This cradle holds an action camera of 59 x 41 x 21 mm and 75 g on the tilt motor of a drone's gimbal, and swings from 90° down to 30° up. Measured from the motor's bell face along the tilt axis, the camera begins at 6 mm, with its 21 mm depth centred on the axis; a 14 x 8 mm video plug enters its back at 37 mm, a motion sensor of 16 x 14 mm is taped behind it at 18 mm, and a front clamp pulls with two M2 screws at 51 mm, 23.5 mm above and below the axis. The bell has three M2 threads on a 13 mm circle round a cable passage, and its end stops are cut for an arm 24 mm wide; 300 cradles a year are needed, light enough to keep the axis balanced.

The camera weighs 75 g, so even 3 g is only 2.2 N, and low mass decides. I take 2 mm 5052-H32, laser-cut with one square bend.

The flange is screwed to the bell, and the back plate runs behind the camera. Both are 24 mm wide, as the motor's stops ask. The flange's end is rounded about the tilt axis. Between flange and camera 4 mm stays free, where the leads run down to the motor's hollow shaft.

A cross strip, 55 mm tall and 8 mm wide, reaches past the 41 mm camera and carries the threads for the clamp's screws. They pull the camera flat against the plate, so it needs no side walls. A 16 x 10 mm window lets the video plug through with 1 mm all round.

CAD program (CadQuery, mm):

```python
"""Camera cradle. Back plate on z = 0, with the camera toward -x; the flange is screwed to the tilt motor's bell.
The bell's face is at x = 16, and the tilt axis runs along x at z = 12.5. TILT_FACE_X, CAMERA_X, VIDEO_X and LENS_AT count the other way along x."""

import math
import cadquery as cq

CLEAR = {2: 2.2, 2.5: 2.7, 3: 3.2}  # clearance drills
GM_BELL_BOLTS = 13
CABLE_HOLE = 6
TILT_FACE_X = -16
CAMERA = (59, 21, 41)
CAMERA_X = -10
LENS_AT = (CAMERA_X + 45, 6.5)
VIDEO_PLUG = (14, 8, 5)
VIDEO_X = 21
CRADLE_T = 2
CRADLE_W = 24
CLAMP_REACH = 23.5


def polar(r, angle):
    return r * math.cos(math.radians(angle)), r * math.sin(math.radians(angle))


def ring(d, count, first=0):
    return [polar(d / 2, first + 360 * k / count) for k in range(count)]


GM_BELL_SPOTS = ring(GM_BELL_BOLTS, 3)
CRADLE_BACK = CAMERA[1] / 2 + CRADLE_T

inner = -TILT_FACE_X - CRADLE_T
bend_x = inner - CRADLE_T
far_x = -CAMERA_X - CAMERA[0]
half_w = CRADLE_W / 2

back = (
    cq.Workplane("XY")
    .center((far_x + bend_x) / 2, 0)
    .rect(bend_x - far_x, CRADLE_W)
    .extrude(CRADLE_T)
)
clamp = (
    cq.Workplane("XY")
    .center(-LENS_AT[0], 0)
    .slot2D(2 * CLAMP_REACH + 8, 8, 90)
    .extrude(CRADLE_T)
)
clamp_holes = (
    cq.Workplane("XY")
    .pushPoints([(-LENS_AT[0], -CLAMP_REACH), (-LENS_AT[0], CLAMP_REACH)])
    .circle(2 / 2)
    .extrude(CRADLE_T)
)
video_hole = (
    cq.Workplane("XY")
    .center(-VIDEO_X, 0)
    .rect(VIDEO_PLUG[0] + 2, VIDEO_PLUG[1] + 2)
    .extrude(CRADLE_T)
    .edges("|Z")
    .fillet(1.5)
)
back = (
    back.union(clamp)
    .edges("|Z")
    .edges(cq.selectors.BoxSelector((far_x - 1, -half_w - 1, -1), (-LENS_AT[0] + 5, half_w + 1, CRADLE_T + 1)))
    .fillet(3)
    .cut(clamp_holes)
    .cut(video_hole)
)

# one square bend, of radius CRADLE_T inside
bend_z = 2 * CRADLE_T
mid = math.sqrt(0.5)
bend = (
    cq.Workplane("XZ")
    .moveTo(bend_x, 0)
    .threePointArc((bend_x + 2 * CRADLE_T * mid, bend_z - 2 * CRADLE_T * mid), (inner + CRADLE_T, bend_z))
    .lineTo(inner, bend_z)
    .threePointArc((bend_x + CRADLE_T * mid, bend_z - CRADLE_T * mid), (bend_x, CRADLE_T))
    .close()
    .extrude(half_w, both=True)
)

flange = (
    cq.Workplane(cq.Plane(origin=(inner + CRADLE_T, 0, 0), xDir=(0, 0, 1), normal=(-1, 0, 0)))
    .moveTo(bend_z, -half_w)
    .lineTo(CRADLE_BACK, -half_w)
    .threePointArc((CRADLE_BACK + half_w, 0), (CRADLE_BACK, half_w))
    .lineTo(bend_z, half_w)
    .close()
    .pushPoints([(CRADLE_BACK, 0)])
    .circle(CABLE_HOLE / 2)
    .pushPoints([(CRADLE_BACK + x, y) for x, y in GM_BELL_SPOTS])
    .circle(CLEAR[2] / 2)
    .extrude(CRADLE_T)
)

result = back.union(bend).union(flange)
```
